This part carries a 200 W servo motor's front bearing and bolts the motor to its machine. Datum: shaft axis in the mounting face, z rearwards, y up. The machine has a 60 mm square face, a 50 H7 bore for a 3 mm pilot, and M5 screws on a 70 mm circle, with 8.5 mm heads on the motor's side. A 35 × 11 mm bearing lies at z 0 to 11; its outer ring must slide, under 364 N across. A cover rim, 47.5 mm wide, lies at z 0 to 0.76 under three M2 × 5 screws on a 42.5 mm circle. The frame starts at z 11, bored 53 mm, with M3 tie screws at (15.5, 26) and its quarter turns, tips at z 5.8, and a 2.5 × 6 dowel at (11.5, −27.5). Coils reach z 12.2 at radius 21 to 24 and need 1.5 mm of air. Their plastic insulators reach z 13.2 at radius 24 to 26, with pips to z 11.4 at radius 24 to 25.1. Yearly need: 60,000.

Die-cast A380 suits 60,000 a year and gives the pockets for nothing; only fits, mating faces and holes are cut. Pilot, mounting face and bearing seat are turned in one chucking, so they run true to each other. The seat is 35.01 mm and goes right through, which lets the ring slide.

The plate is 6 mm thick. Behind it the corners are cut back to a 5.25 mm radius round each M5 hole, which clears the 8.5 mm heads. A 48 mm recess takes the cover and leaves the pilot as a 1 mm rim.

Three curved pockets, 6.5 mm deep, lighten the casting and leave bosses for the M2 threads. Round the bearing hub the rear face is sunk by 2.4 mm. Left flat, it would come within 1.2 mm of the coils. The M2 holes end 0.95 mm short of that sunk face, so they stay closed. A spigot of 52.95 mm, 2 long, centres the frame. It ends 0.2 mm short of the insulators, so it can't be longer.

CAD program (CadQuery, mm):

```python
"""Flange."""

import math
import cadquery as cq

SIDE = 60
CORNER_R = 5
PLATE_T = 6
MOUNT_CIRCLE = 70
MOUNT_HOLE_D = 5.5  # for M5
PILOT_D = 50
PILOT_H = 3
RECESS_D = 48
DRAFT = 1.5  # outer walls of castings and covers
POCKET_DRAFT = 3
LEAD_IN = 0.4
EDGE = 0.3
SPIGOT_PLAY = 0.05
TIGHT = 0.01
PITCH = {2: 0.4, 2.5: 0.45, 3: 0.5, 5: 0.8}
TAP_DRILL = {2: 1.6, 2.5: 2.05, 3: 2.5, 5: 4.2}
RELIEF_X = 19.5  # the corners are cut back to here, for the mounting screws
EAR_R = 1.5
FRAME_Z = 11
EAR_HOLE = (15.5, 26)
FRONT_SPIGOT_D = 53
SPIGOT_WALL = 1
SPIGOT_L = 2
FLANGE_POCKET = (22.1, 4.2, 6.5, 92)  # middle radius, width, depth, arc
FLANGE_HUB_D = 38.4
LAND_SINK = 2.4  # room for the coils' ends, over the front screws' bosses
EAR_POCKET = (4.6, 6.5)  # diameter, depth
POCKET_R = 1
DOWEL_D = 2.5
DOWEL_L = 6
DOWEL_TIGHT = 0.02
DOWEL_AT = (11.5, -27.5)
TIE_THREAD = 3
TIE_THREAD_L = 7
FRONT_BEARING = (15, 35, 11)  # 6202
COVER_T = 0.76
COVER_SCREW_CIRCLE = 42.5
COVER_THREAD = 2
COVER_THREAD_L = 5


def polar(radius, angle):
    return radius * math.cos(math.radians(angle)), radius * math.sin(math.radians(angle))


def ring(radius, count, first):
    return [polar(radius, first + k * 360 / count) for k in range(count)]


def quarters(x, y):
    return [(x, y), (y, -x), (-x, -y), (-y, x)]


MOUNT_HOLES = ring(MOUNT_CIRCLE / 2, 4, 45)
COVER_HOLES = ring(COVER_SCREW_CIRCLE / 2, 3, 90)
TIE_HOLES = quarters(*EAR_HOLE)
HOOD_HOLES = quarters(-EAR_HOLE[0], EAR_HOLE[1])


def level(z):
    return cq.Workplane("XY", origin=(0, 0, z))


def revolved(corners):
    """A section through corners (radius, z), revolved about z."""
    return cq.Workplane("XZ").polyline(corners).close().revolve(360, (0, 0, 0), (0, 1, 0))


def body_section():
    """The body's section: a square with relieved corners."""
    relief_r = MOUNT_HOLES[0][0] - RELIEF_X
    inner = RELIEF_X + 0.1
    return (
        cq.Sketch()
        .rect(SIDE, 2 * RELIEF_X)
        .rect(2 * RELIEF_X, SIDE)
        .clean()
        .vertices(">X or <X or >Y or <Y")
        .fillet(EAR_R)
        .reset()
        .vertices(cq.selectors.BoxSelector((-inner, -inner, -1), (inner, inner, 1)))
        .fillet(relief_r)
        .reset()
    )


def drilled_depth(thread, length):
    return length + 4 * PITCH[thread]


def blind_hole(d, depth):
    """A drilled hole that runs along -z from the origin and ends in the drill's point."""
    return revolved([(0, 0), (0, -depth - 0.18 * d), (d / 2, -depth), (d / 2, 0)])


def tapped_hole(thread, length):
    d, depth = TAP_DRILL[thread], drilled_depth(thread, length)
    return revolved([
        (0, 0),
        (0, -depth - 0.18 * d),
        (d / 2, -depth),
        (d / 2, -length),
        (thread / 2, -length),
        (thread / 2, 0),
    ])


def cored_pocket(z, middle, width, depth, arc):
    """A curved, drafted pocket centred on +x; it opens at z and runs along -z."""
    inner, outer = middle - width / 2, middle + width / 2
    return (
        level(z)
        .moveTo(*polar(outer, -arc / 2))
        .threePointArc((outer, 0), polar(outer, arc / 2))
        .tangentArcPoint(polar(inner, arc / 2), relative=False)
        .threePointArc((inner, 0), polar(inner, -arc / 2))
        .tangentArcPoint(polar(outer, -arc / 2), relative=False)
        .close()
        .extrude(-depth, taper=POCKET_DRAFT)
        .faces("<Z")
        .edges()
        .fillet(POCKET_R)
    )


def flange_body():
    """The flange before it is drilled."""
    pilot, recess, seat = PILOT_D / 2 - TIGHT / 2, RECESS_D / 2, FRONT_BEARING[1] / 2 + TIGHT / 2
    spigot, bore, end = (FRONT_SPIGOT_D - SPIGOT_PLAY) / 2, FRONT_SPIGOT_D / 2 - SPIGOT_WALL, FRAME_Z + SPIGOT_L
    hub, sunk = FLANGE_HUB_D / 2, FRAME_Z - LAND_SINK

    plate = cq.Sketch().rect(SIDE, SIDE).vertices().fillet(CORNER_R).reset()
    body = level(PLATE_T).placeSketch(plate).extrude(-PLATE_T, taper=DRAFT)
    neck = level(PLATE_T).placeSketch(body_section()).extrude(FRAME_Z - PLATE_T, taper=DRAFT)
    body = (
        body.union(neck)
        .union(revolved([(0, 0), (0, -PILOT_H), (pilot - LEAD_IN, -PILOT_H), (pilot, LEAD_IN - PILOT_H), (pilot, 0)]))
        .union(revolved([(bore, FRAME_Z), (spigot, FRAME_Z), (spigot, end - EDGE), (spigot - EDGE, end), (bore + 0.1, end)]))
    )

    pocket = cored_pocket(FRAME_Z, *FLANGE_POCKET)
    for angle in (30, 150, 270):
        body = body.cut(pocket.rotate((0, 0, 0), (0, 0, 1), angle))

    land_groove = (
        revolved([(hub, FRAME_Z), (hub + 0.2, sunk), (bore - 0.2, sunk), (bore, FRAME_Z)])
        .faces("<Z")
        .edges(cq.selectors.RadiusNthSelector(0))
        .fillet(POCKET_R / 2)
        .faces("<Z")
        .edges(cq.selectors.RadiusNthSelector(-1))
        .fillet(POCKET_R)
    )
    body = body.cut(land_groove)

    ear_d, ear_depth = EAR_POCKET
    ear_pocket = (
        level(FRAME_Z)
        .circle(ear_d / 2)
        .extrude(-ear_depth, taper=POCKET_DRAFT)
        .faces("<Z")
        .edges()
        .fillet(POCKET_R)
    )
    for x, y in HOOD_HOLES:
        body = body.cut(ear_pocket.translate((x, y, 0)))

    bores = [(0, -PILOT_H), (recess, -PILOT_H), (recess, COVER_T), (seat + LEAD_IN, COVER_T), (seat, COVER_T + LEAD_IN), (seat, FRAME_Z), (0, FRAME_Z)]
    return body.cut(revolved(bores))


flange = flange_body()
flange = flange.cut(cq.Workplane("XY").pushPoints(MOUNT_HOLES).circle(MOUNT_HOLE_D / 2).extrude(PLATE_T))

cover_hole = tapped_hole(COVER_THREAD, COVER_THREAD_L).rotate((0, 0, 0), (1, 0, 0), 180)
for x, y in COVER_HOLES:
    flange = flange.cut(cover_hole.translate((x, y, COVER_T)))

tie_hole = tapped_hole(TIE_THREAD, TIE_THREAD_L)
for x, y in TIE_HOLES:
    flange = flange.cut(tie_hole.translate((x, y, FRAME_Z)))

flange = flange.cut(blind_hole(DOWEL_D - DOWEL_TIGHT, DOWEL_L / 2 + 1).translate((*DOWEL_AT, FRAME_Z)))

result = flange
```
